We need the last segment of a robot finger, 1,600 a year. Datum is its joint's axis; y points to the finger's back, z to the tip.

The joint is a 2 mm pin held in the inner segment's cheeks, which are 15.0 mm apart. It runs in flanged bushes, 3.0 mm outside with 0.25 mm flanges. The segment's end slopes from z = 2.6 in front to 7.7 behind, and its cheeks reach 4.2 mm in front of the axis. Your part folds forward by 95°.

A lever, 8.8 mm wide, pushes toward the tip on a 2 mm pin at y = 4.4, z = −3.7, which your part holds. The pin's full width ends 0.5 mm short of its nut.

A rubber pad is bonded on the palm side. Its flat back runs from y = 5.4 at z = 14.3 to y = 8.0 at z = 44.8. Two 3.9 mm pegs at z = 21 and 33 reach y = 9.0.

The pad takes 25 N at z = 32, which puts 204 N on the lever's pin. Finish between z = 40 and 50, no wider than 20 mm.

Loads are small and the shape is compact, so 6061 milled from back, front, sides and root will do, anodised.

Two lugs measure 14.4 mm over their outsides. With both bush flanges that makes 14.9 mm between cheeks 15.0 mm apart, so 0.1 mm of side play remains. The 9.8 mm gap clears the lever. The lever pin's ends are sunk, because the cheeks pass close by; 1.15 mm of the lug at the pin's head still bears, at 204 / (2 × 2 × 1.15) = 44 MPa. At the nut the pin's full width meets only 0.7 mm, at 204 / (2 × 2 × 0.7) = 73 MPa, which 6061 bears easily.

The body starts at z = 5.7 in front, which leaves 1.3 mm to the cheeks when folded, for they stand out further below the axis. Behind, it starts at 9.4 and follows the segment's slope.

It is 18.0 mm wide at the root, tapers by 1° a side and ends at 44.8 mm with 6.5 mm corners. The pad lies in a sloping step, with 4.0 mm peg holes that leave 2.5 mm of metal behind them. A bore in the root, a front groove and a small cross hole complete it.

The part in build123d (millimetres):

```python
"""Fingertip."""

import math
from build123d import *

PIN_D = 2.0
PIVOT_BUSH_D = 3.0
PIN_SEAT_D = 3.6
GRIP_MID = 12.2
SIDE_PLAY = 0.1
FORK_W = 14.4
TIP_W, TIP_TAPER, TIP_END, TIP_END_R, TIP_EDGE_R, TIP_FRONT_R = 18.2, 1.0, 44.8, 6.5, 3.0, 1.5
TIP_FRONT, TIP_BACK = 0.4, 11.7
TIP_ROOT = (5.7, 9.4)
TIP_LINK_PIN, TIP_SIGHT_HOLE, TIP_SIGHT_D, TIP_FORK_GAP = (4.4, -3.7), (5.8, 2.3), 1.5, 9.8
TIP_GROOVE_W, TIP_GROOVE_DEPTH = 1.0, 0.5
TIP_BORE_D, TIP_BORE_Y, TIP_BORE_END = 5.0, 5.0, 13.0  # in the root, between the lugs
PAD_START, PAD_SEAT, PAD_CORNER_R = 14.3, (5.4, 8.0), 1.5
PAD_PEGS, PAD_PEG_D, PAD_PEG_FLOOR = (21.0, 33.0), 4.0, 9.2


def belt(*wheels):
    """The face inside a belt laid anticlockwise round circles (x, y, r); it bends the other way round a negative r."""
    normals = []
    for (x0, y0, r0), (x1, y1, r1) in zip(wheels, wheels[1:] + wheels[:1]):
        normals.append(math.atan2(y1 - y0, x1 - x0) - math.acos((r0 - r1) / math.hypot(x1 - x0, y1 - y0)))
    on = lambda wheel, a: (wheel[0] + wheel[2] * math.cos(a), wheel[1] + wheel[2] * math.sin(a))
    edges = []
    for k, wheel in enumerate(wheels):
        before, after = normals[k - 1], normals[k]
        if wheel[2]:
            sweep = (after - before) % math.tau if wheel[2] > 0 else -((before - after) % math.tau)
            edges.append(Edge.make_three_point_arc(on(wheel, before), on(wheel, before + sweep / 2), on(wheel, after)))
        edges.append(Edge.make_line(on(wheel, after), on(wheels[(k + 1) % len(wheels)], after)))
    return Face(Wire(edges))


def outline(*corners):
    """The face inside an anticlockwise polygon whose corners are (x, y) or (x, y, radius)."""
    wheels = []
    for k, corner in enumerate(corners):
        here, radius = Vector(corner[:2]), corner[2] if len(corner) > 2 else 0
        a, b = ((Vector(other[:2]) - here).normalized() for other in (corners[k - 1], corners[(k + 1) % len(corners)]))
        centre = here + (a + b) * (radius / abs(a.cross(b).Z)) if radius else here
        wheels.append((centre.X, centre.Y, radius if a.cross(b).Z < 0 else -radius))
    return belt(*wheels)


def panel(x0, x1, y0, y1, radius=0):
    return outline((x0, y0, radius), (x1, y0, radius), (x1, y1, radius), (x0, y1, radius))


def prism(face, axis, start, end, mode=Mode.ADD):
    """Extrudes a face drawn in (y, z), (x, z) or (x, y) along that axis."""
    plane = {"x": Plane.YZ.offset(start), "y": Plane.XZ.offset(-start), "z": Plane.XY.offset(start)}[axis]
    return extrude(plane * face, amount=end - start, dir=[float(axis == a) for a in "xyz"], mode=mode)


def turn(*points, at=Plane.XY, mode=Mode.ADD):
    """Revolves a half section (r, z) about the plane's normal."""
    section = Face(Wire.make_polygon([at.from_local_coords((r, 0, z)) for r, z in points]))
    return revolve(section, Axis(at.origin, at.z_dir), mode=mode)


def bore(at, along, d, depth, point=False):
    tip = [(0, depth + 0.3 * d * point)]
    turn((0, 0), (d / 2, 0), (d / 2, depth), *tip, at=Plane(at, z_dir=along), mode=Mode.SUBTRACT)


def pivot_hole(at, grip=None, d=PIN_D, middle=0):
    """A reamed hole along x, for a pin or for its bushes, with seats for the pin's head and nut."""
    bore((-20, *at), (1, 0, 0), d, 40)
    for side in (-1, 1) if grip else ():
        bore((middle + side * (grip / 2 - SIDE_PLAY / 2), *at), (side, 0, 0), PIN_SEAT_D, 3)


def pad_floor(z):
    return PAD_SEAT[0] + (PAD_SEAT[1] - PAD_SEAT[0]) * (z - PAD_START) / (TIP_END - PAD_START)


def pad_room():
    """The step in a tip that the pad lies in, seen from the side."""
    return outline((-5, PAD_START), (PAD_SEAT[0], PAD_START, PAD_CORNER_R), (pad_floor(TIP_END + 5), TIP_END + 5), (-5, TIP_END + 5))


def tip_side(z):
    return TIP_W / 2 - z * math.tan(math.radians(TIP_TAPER))


def tip_plan():
    return outline((-TIP_W / 2, 0), (TIP_W / 2, 0), (tip_side(TIP_END), TIP_END, TIP_END_R), (-tip_side(TIP_END), TIP_END, TIP_END_R))


def tip_body(root):
    with BuildPart() as body:
        prism(tip_plan(), "y", TIP_FRONT, TIP_BACK)
        for y, radius in ((TIP_BACK, TIP_EDGE_R), (TIP_FRONT, TIP_FRONT_R)):
            fillet([e for e in body.edges() if e.center().Z > 1 and abs(e.center().Y - y) < 0.01], radius)
        prism(pad_room(), "x", -TIP_W, TIP_W, Mode.SUBTRACT)
        prism(outline((TIP_FRONT, -11), (TIP_BACK, -11), (TIP_BACK, root[1]), (TIP_FRONT, root[0])), "x", -TIP_W, TIP_W, Mode.SUBTRACT)
        for z in PAD_PEGS:
            bore((0, PAD_PEG_FLOOR, z), (0, -1, 0), PAD_PEG_D, 5)
    return body.part


def tip_groove():
    prism(panel(-TIP_GROOVE_W / 2, TIP_GROOVE_W / 2, 0, PAD_START + 1), "y", 0, TIP_FRONT + TIP_GROOVE_DEPTH, Mode.SUBTRACT)


with BuildPart() as tip:
    prism(belt((0, 0, 2.3), (*TIP_LINK_PIN, 2.5), (6.2, 2.3, 2.2), (8.4, 9, 0), (TIP_FRONT, 7, 0), (TIP_FRONT, TIP_ROOT[0], 0)), "x", -FORK_W / 2, FORK_W / 2)
    prism(panel(-TIP_FORK_GAP / 2, TIP_FORK_GAP / 2, -10, TIP_ROOT[0], 1.6), "y", -5, 15, Mode.SUBTRACT)
    add(tip_body(TIP_ROOT))
    tip_groove()
    bore((0, TIP_BORE_Y, 0), (0, 0, 1), TIP_BORE_D, TIP_BORE_END)
    pivot_hole((0, 0), d=PIVOT_BUSH_D)
    pivot_hole(TIP_LINK_PIN, GRIP_MID)
    bore((-10, *TIP_SIGHT_HOLE), (1, 0, 0), TIP_SIGHT_D, 20)

result = tip.part
```
